Please design the cross pin in the hand lever of an over-centre latch. The lever is 22 mm wide and will be reamed to suit your pin. Its round lobes have a 9 mm radius, and the pin's axis lies 3 mm off their centre, so 9 mm is the largest pin that leaves enough metal.

A threaded rod, M4 x 0.5, pulls square on the middle of the pin through a slot about 5.5 mm wide between the lobes. The pull is 1.3 kN with the lever shut, and peaks at about 1.7 kN as the lever passes over centre. The lever turns 116° about the pin each time an arm is folded, by hand and without grease, in dust and washing water. Nothing may stand out beyond the lever's sides. 80,000 are needed a year.

The pin is weakest at its middle, where the rod's thread crosses it. At the ground diameter of 7.95 mm the metal left beside a 4 mm hole has a modulus of about 14.3 mm³. With half the peak pull at the middle of the pin's seat in each lobe, 850 N x 6.4 mm / 14.3 mm³ gives about 380 MPa. Hardened 420 stainless carries that, and its ground surface suits a dry bearing. The lobes keep 2 mm of metal at their thinnest.

An 8 mm pin also gives the rod about 6.9 mm of full thread, 1.7 times its diameter; the rest of the hole opens into the pin's round sides.

The form is a plain cylinder, because the rod already stops it from sliding out. It is 20 mm long, 1 mm short of the lever's side at each end: the 4 mm rod has 0.75 mm of play each way in the 5.5 mm slot, so a pin as long as the lever is wide could stand out by that much on either side. Both ends are chamfered for assembly. At this quantity the blank is cold-formed from wire, cross-tapped while soft, then hardened and ground to 7.95 mm for a running fit in an 8 mm bore.

The part in CadQuery (millimetres):

```python
"""Barrel pin."""

import cadquery as cq

BARREL_D = 8
PIN_PLAY = 0.05
LEVER_W = 22
BARREL_LENGTH = LEVER_W - 2  # the rod's play in the lever's slot lets the pin slide by 0.75 each way
TAP_D = 4  # M4

barrel = (
    cq.Workplane("XZ")
    .polyline([
        (0, -BARREL_LENGTH / 2),
        (BARREL_D / 2 - 0.4, -BARREL_LENGTH / 2),
        ((BARREL_D - PIN_PLAY) / 2, -BARREL_LENGTH / 2 + 0.7),
        ((BARREL_D - PIN_PLAY) / 2, BARREL_LENGTH / 2 - 0.7),
        (BARREL_D / 2 - 0.4, BARREL_LENGTH / 2),
        (0, BARREL_LENGTH / 2),
    ])
    .close()
    .revolve(360, (0, 0), (0, 1))
)

cross_hole = cq.Workplane("YZ").circle(TAP_D / 2).extrude(BARREL_D, both=True)

result = barrel.cut(cross_hole)
```
